Balls enter a toy launcher here, at the top of its spiral track. A child sets 40 mm balls down one at a time, and each must roll away down the track without being pushed.

Dimensions start from the column's axis at the lower face of this part's hub, with the joint to the track at 0°. Seen from above, the track climbs clockwise.

- The column below is 38.6 mm across and ends in a tapered spigot: 34.98 mm across at the root, 8 mm high, 1° a side. Its key at 180° is 5.5 mm wide and 6 mm high.
- The track below has a round channel of 21.7 mm radius, its centre 43.5 mm out and 1.8 mm up.
- Two eyes with 2.4 mm holes lie 2.7 mm uphill of the joint: at radius 43.5 mm, top at z -21.75, and at radius 69.1 mm, top at z -1.25.
- Nothing fits above it, so the column should be closed.
- It goes on and off by hand, and must not let a ball roll out over its far end.

A ball set down here needs a slope under it and a wall behind it. The channel climbs for 60° round the column and then closes in a quarter-sphere cup, so the last ball has nowhere to go but down. The slope is atan(84 / 273) = 17°.

The part is moulded in ABS with 1.5 mm walls, and 1.6 to 2.2 mm round the hub, where the drafts add to it. The mould parts along the helical rim and on a slanted plane round the rest of the hub, which avoids slides.

A flange 4.6 mm wide runs round the channel's outer side and the cup, stiffening the edge that hands touch most. Windows beside the keel save material.

The hub is 23 mm high with a closed top. It grips the tapered spigot lightly, its notch takes the key, and two pegs drop into the eyes to align the running faces.

The part in CadQuery (millimetres):

```python
"""Top section."""

import math
import cadquery as cq

DRAFT = 1
FINE_DRAFT = 0.6
CORNER_R = 0.8
HUB_R = 19.3
TOP_HUB_H = 23
KEY_W, KEY_H = 5.5, 6
HUB_BORE_R = 17.45
PATH_R, CHANNEL_R, TROUGH_WALL, FLANGE_R, RIM_Z, RIM_DROP = 43.5, 21.7, 1.5, 26.3, 1, 0.8
WINDOW_REACH = 20
KEEL_W = 10
RIB_W = 7.5
WINDOW_CORNER = 2
LAND_REACH, LAND_DROP = 19.1, 12  # from the channel's centre to the blunt upper edge of each window
TOP_TURN, TOP_SPAN, TOP_PITCH, TOP_RIB_ANGLE = 60, 105, 84, 42
RIM_PEG_R = 69.1
PEG_D = 2.2
PEG_AHEAD = 2.7
LUG_L = 5.2
LUG_T = 2.7


def tan(degrees):
    return math.tan(math.radians(degrees))


def polar(radius, degrees, start=(0, 0)):
    return (start[0] + radius * math.cos(math.radians(degrees)), start[1] + radius * math.sin(math.radians(degrees)))


BOWL_Z = RIM_Z + RIM_DROP
KEEL_Z = BOWL_Z - CHANNEL_R - TROUGH_WALL
JOINT_LUGS = [(RIM_PEG_R, 2.4, RIM_Z - 2.2), (PATH_R, 3.5, KEEL_Z - 0.3)]  # radius, half width, level


def helical(inner, outer, low, high, span):
    """A band that climbs clockwise around the hub."""
    path = cq.Wire.makeHelix(TOP_PITCH, TOP_PITCH * span / 360, PATH_R, lefthand=True)
    return (
        cq.Workplane("XZ")
        .polyline([(inner, low), (outer, low), (outer, high), (inner, high)])
        .close()
        .sweep(cq.Workplane(obj=path), isFrenet=True)
    )


TOP_PARTING = (10, 12, -135)


def hub_skin(parting):
    """Two drafts that meet on a slanted plane."""
    mean, swing, high_side = parting
    ends = [
        cq.Workplane(cq.Plane((0, 0, mean + way * 33), (*polar(1, high_side), 0), (0, 0, 1))).circle(HUB_R - 0.45).val()
        for way in (-1, 1)
    ]
    rise = cq.Vector(*polar(HUB_R, high_side), swing)
    slant = cq.Plane((0, 0, mean), rise, rise.cross(cq.Vector(*polar(1, high_side + 90), 0)))
    ridge = cq.Workplane(slant).ellipse(math.hypot(HUB_R, swing), HUB_R).val()
    return cq.Workplane(obj=cq.Solid.makeLoft([ends[0], ridge, ends[1]], True))


def path_plan(reach, level=0):
    """The outline of all within that reach of the balls' path."""
    inner, outer = PATH_R - reach, PATH_R + reach
    end = polar(PATH_R, -TOP_TURN)
    return (
        cq.Workplane(origin=(0, 0, level))
        .moveTo(outer, 0)
        .threePointArc((PATH_R, reach), (inner, 0))
        .threePointArc(polar(inner, -TOP_TURN / 2), polar(inner, -TOP_TURN))
        .threePointArc(polar(reach, -TOP_TURN - 90, end), polar(outer, -TOP_TURN))
        .threePointArc(polar(outer, -TOP_TURN / 2), (outer, 0))
        .close()
    )


def window_cutters(plan):
    """The steel that rises through each window. It steps in under the steep wall, so that this ends in a land 0.75 wide."""
    lands = helical(HUB_R, PATH_R + FLANGE_R, BOWL_Z - LAND_DROP, 20, TOP_SPAN).cut(path_plan(LAND_REACH, -20).extrude(90))
    out = []
    for face in plan.faces().vals():
        outline = face.outerWire().offset2D(-WINDOW_CORNER)[0].offset2D(WINDOW_CORNER)[0]
        window = cq.Face.makeFromWires(outline)
        center = window.Center()
        level = BOWL_Z - CHANNEL_R / 2 - TOP_PITCH * math.degrees(math.atan2(center.y, center.x)) / 360
        steel = cq.Solid.extrudeLinear(window, cq.Vector(0, 0, 38), FINE_DRAFT)
        out.append(cq.Workplane(obj=steel).translate((0, 0, level - 22)).cut(lands))
    return out


def top_bowl(radius):
    """The top section's channel, which ends in a ball's shape."""
    stations = [(a, PATH_R, radius) for a in range(0, TOP_TURN, 6)]
    for k in range(13):
        size = max(radius * math.cos(math.radians(k * 7.5)), 0.6)
        ahead = math.asin(math.sqrt(radius**2 - size**2) / PATH_R)
        stations.append((TOP_TURN + math.degrees(ahead), PATH_R * math.cos(ahead), size))
    rings = []
    for a, r, size in stations:
        plane = cq.Plane((*polar(r, -a), BOWL_Z + TOP_PITCH * a / 360), (0, 0, 1), (*polar(1, -a - 90), 0))
        rings.append(cq.Workplane(plane).circle(size).val())
    return cq.Workplane(obj=cq.Solid.makeLoft(rings))


def top_above():
    return helical(HUB_R - 1.2, 115, RIM_Z, 70, TOP_SPAN).union(top_bowl(CHANNEL_R))


def top_hub():
    depth = TOP_HUB_H - TROUGH_WALL
    bore = (
        cq.Workplane(obj=cq.Solid.makeCone(HUB_BORE_R, HUB_BORE_R - depth * tan(DRAFT), depth))
        .faces(">Z")
        .edges()
        .fillet(CORNER_R)
    )
    notch = (
        cq.Workplane(origin=(-(HUB_R + HUB_BORE_R) / 2, 0, -1))
        .rect(HUB_R - HUB_BORE_R + 2, KEY_W + 0.4)
        .extrude(KEY_H + 1.3, taper=2)
    )
    return (
        cq.Workplane()
        .circle(1.5 * HUB_R)
        .extrude(TOP_HUB_H)
        .intersect(hub_skin(TOP_PARTING))
        .faces(">Z")
        .edges()
        .fillet(0.6)
        .cut(bore)
        .cut(notch)
    )


def top_outside():
    end = polar(PATH_R, -TOP_TURN)
    plan = (
        cq.Sketch()
        .face(path_plan(WINDOW_REACH + 0.25).val())
        .face(path_plan(KEEL_W / 2 - 1).val(), mode="s")
        .push([polar(PATH_R / 2, -TOP_TURN - 90, end)])
        .rect(PATH_R, KEEL_W - 2, angle=-TOP_TURN - 90, mode="s")
        .reset()
        .push([(0, 2 * PATH_R - RIB_W + 0.5)])
        .rect(4 * PATH_R, 4 * PATH_R, mode="s")
        .reset()
        .rect(4 * PATH_R, RIB_W - 1.5, angle=-TOP_RIB_ANGLE, mode="s")
    )
    outside = (
        helical(HUB_R - 0.9, 80, RIM_Z - TROUGH_WALL, RIM_Z + 2, TOP_SPAN - 2)
        .intersect(path_plan(FLANGE_R, -10).extrude(50))
        .union(top_bowl(CHANNEL_R + TROUGH_WALL))
    )
    for cutter in window_cutters(plan):
        outside = outside.cut(cutter)

    # Room for the hub below
    outside = outside.cut(cq.Workplane().circle(HUB_R + 0.2).extrude(-30))

    # Pads and pegs under the low end of a trough
    for r, half, level in JOINT_LUGS:
        inner = r - half - (1 if r > PATH_R else 0)
        pad = cq.Workplane(origin=(inner, -LUG_L, level)).box(r + half - inner, LUG_L, 4.5, centered=False)
        high = LUG_T + 1
        tip_r = (PEG_D - 0.3) / 2
        peg = cq.Solid.makeCone(
            tip_r + high * tan(3), tip_r, high, cq.Vector(r, -PEG_AHEAD, level + 1), cq.Vector(0, 0, -1)
        )
        outside = outside.union(pad).union(cq.Workplane(obj=peg))
    return outside


result = top_outside().cut(top_above()).union(top_hub())
```
